A transport deck centres heavy fixtures on a screwed-in steel dome. The dome needs a replaceable mount that also bears the fixture's weight.

- The deck is 10 mm plate with a 222 mm round opening. Under it lies a 20 mm seat plate with a 30 mm centre hole and four M8 threads on a 170 mm circle.
- The fixture's flat underside must rest on this piece, not on the deck, so it should stand 1 to 3 mm above the deck.
- The dome is 56 mm across and has an M12 stud 18 mm long. The first 3 mm below its shoulder has no thread.
- Loads: 25 kN down; 7.5 kN sideways from the dome in an emergency stop.
- Nothing may stick up that a fixture could catch on when it is set down askew.
- 40 a year.

The fixture should land here first, so the disc is 12 mm thick in a 10 mm deck and stands 2 mm proud. The proud edge is bevelled so that a fixture arriving askew slides over it. At 220 mm across, the disc leaves 1 mm all round in its opening and spreads 25 kN at under 1 MPa.

The stud's first 3 mm has no thread, so a plain 12 mm disc would hold it by only 9 mm. A 28 mm boss on the underside, 6 mm long, brings that to 15 mm and drops into the seat's centre hole.

Four countersunk M8 screws hold the disc, with their heads flush. If they took the whole 7.5 kN in shear, each would see about 51 MPa. Undoing them frees a worn disc from above.

It is turned from S355, since the outline, boss, bevel and thread all share one axis, and then painted.

CAD program (CadQuery, mm):

```python
"""Dome disc."""

import cadquery as cq

DECK_T = 10
LOCATOR_D = 220
LOCATOR_T = 12
LOCATOR_PCD = 170
LOCATOR_STUD = 18
SCREW = {3: (3.4, 5.5, 2.5), 4: (4.5, 7, 3), 5: (5.5, 8.5, 4), 6: (6.6, 10, 5), 8: (9, 13, 6), 10: (11, 16, 8),
         12: (13.5, 18, 10), 16: (17.5, 24, 14), 20: (22, 30, 17)}
SINK = 2.24  # ISO 10642 head, in diameters

radius, boss = LOCATOR_D / 2, LOCATOR_T - LOCATOR_STUD
disc = (
    cq.Workplane("XZ")
    .polyline([(6, boss), (14, boss), (14, 0), (radius - 1, 0), (radius, 1), (radius, DECK_T), (radius - 2, LOCATOR_T),
               (6, LOCATOR_T)])
    .close()
    .revolve(360, (0, 0), (0, 1))
    .faces(">Z")
    .workplane(origin=(0, 0, LOCATOR_T))
    .polarArray(LOCATOR_PCD / 2, 0, 360, 4)
    .cskHole(SCREW[8][0], SINK * 8, 90, depth=LOCATOR_T)
)

result = disc
```
